Cables leave a drone's carbon arm tube through a 32 mm round hole in its side and plug straight into the back of a speed controller. The tube is 65 mm outside with a 3 mm wall. The controller's back is flat and sits 40 mm from the tube's axis, square to the hole, so there is a 7.5 mm gap at the crown of the tube.

We need a part that keeps pesticide mist off those plugs and stops the hole's edge from cutting the leads. Two thick power leads, 11 mm apart, and a thin signal cable go through, with their plugs. The controller is screwed on afterwards and may press on your part, but only gently. It should stay in the hole by itself until then. 4,000 a year.

One soft part can edge the hole and fill the gap. I press it in a mould from soft EPDM, which stands water and weather and gives under light pressure.

A sleeve goes into the hole. It is 32.4 mm outside, so the tube squeezes it by 0.4 mm and holds it during assembly. It reaches 1.2 mm past the tube's inner wall and covers the cut carbon edge. The bore stays 29.6 mm, wide enough for the plugs.

Outside, a 42 mm collar is hollowed to sit on the round tube and ends flat, 41.5 mm from the tube's axis. The controller's back at 40 mm therefore squeezes it by 1.5 mm. That is 17 % of its height at the crown and about 9 % at the sides, where the collar is taller, so it seals all round without pushing hard on the screws. Once fitted, the controller traps it, and it needs no lip inside the tube.

CAD program (FreeCAD, mm):

```python
"""Port grommet. Edging round a speed controller's port in the arm tube, on +y; its collar seals on the controller's back, and keeps the spray off the plugs."""

import FreeCAD as App
import Part
from FreeCAD import Vector

TUBE_D = 65
TUBE_WALL = 3
ESC_Y = (40, 70, 85)
ESC_PORT = (-205, 32)
PORT_COLLAR, PORT_WALL, PORT_PRESS, PORT_SQUEEZE = 42, 1.2, 0.4, 1.5  # the port's grommet: diameter, edging, and what the tube and the controller squeeze

O = Vector(0, 0, 0)
X = Vector(1, 0, 0)
Y = Vector(0, 1, 0)

d, face = ESC_PORT[1], ESC_Y[0] + PORT_SQUEEZE

collar = Part.makeCylinder(PORT_COLLAR / 2, face, O, Y)
collar = collar.cut(Part.makeCylinder(TUBE_D / 2, 2 * d, Vector(-d, 0, 0), X))

edging = Part.makeCylinder((d + PORT_PRESS) / 2, face, O, Y)
edging = edging.cut(Part.makeCylinder(TUBE_D / 2 - TUBE_WALL - PORT_WALL, 2 * d, Vector(-d, 0, 0), X))

grommet = collar.fuse(edging)
grommet = grommet.cut(Part.makeCylinder(d / 2 - PORT_WALL, face, O, Y))

result = grommet.removeSplitter()
Part.show(result)
```
